- One sheet of a cage rotor stack 75 mm long, for a four-pole motor fed at up to 100 Hz.
- Datum: rotor axis.
- Stator around it: bore 52 mm, 24 slots; the air gap is to be 0.3 mm.
- Shaft: knurled seat, 18.08 mm across, pressed in.
- Aluminium is cast through the stack as the cage. Its bars need at least 580 mm² of section in all, and the metal must not escape at the rim.
- The stack is twisted by one stator slot over its length, so openings must still overlap from sheet to sheet.
- The rim is skimmed after casting; sizes here are the finished ones.
- 2,800 rpm; 600,000 sheets a year.

600,000 sheets a year call for a progressive die, and 0.5 mm M400-50A keeps down the eddy losses that the passing stator teeth cause near the rim. The finished disc is 51.4 mm across, which leaves 0.3 mm to the stator all round. The bore is 18 mm, 0.08 mm under the knurl.

I punch 22 slots, so they never all face the stator's 24 at once. Each widens outward from 1.3 to 4.4 mm, which leaves teeth of nearly constant width, about 2.8 mm, so that no part of a tooth saturates first. With rounded corners a slot has about 29 mm², or 640 mm² in all.

The slots are closed: a bridge of 0.6 mm at the rim keeps the molten aluminium in. Inside the slots, 5.5 mm of steel remains round the shaft to carry the flux across and take the press fit.

The model, in CadQuery:

```python
"""Rotor lamination."""

import cadquery as cq

SHEET = 0.5
STATOR_BORE = 52
AIR_GAP = 0.3
ROTOR_D, ROTOR_BORE = STATOR_BORE - 2 * AIR_GAP, 18
BARS = 22
BAR_OUTLINE = [(14.5, -0.65, 0.55), (25.1, -2.2, 1.5), (25.1, 2.2, 1.5), (14.5, 0.65, 0.55)]      # leaves parallel teeth


def outline(points, height):
    """A closed prism in which the upright edge at each point is rounded with the point's third number."""
    body = cq.Workplane("XY").polyline([p[:2] for p in points]).close().extrude(height)
    for x, y, radius in points:
        body = body.edges(cq.selectors.NearestToPointSelector((x, y, height / 2))).fillet(radius)
    return body


# Drawn as skimmed. The shop turns single pieces, so the cast stack is skimmed before its shaft goes in and not on the journals
slot = outline(BAR_OUTLINE, SHEET)
lamination = (
    cq.Workplane("XY")
    .circle(ROTOR_D / 2)
    .circle(ROTOR_BORE / 2)
    .extrude(SHEET)
)
for i in range(BARS):
    lamination = lamination.cut(slot.rotate((0, 0, 0), (0, 0, 1), i * 360 / BARS))

result = lamination
```
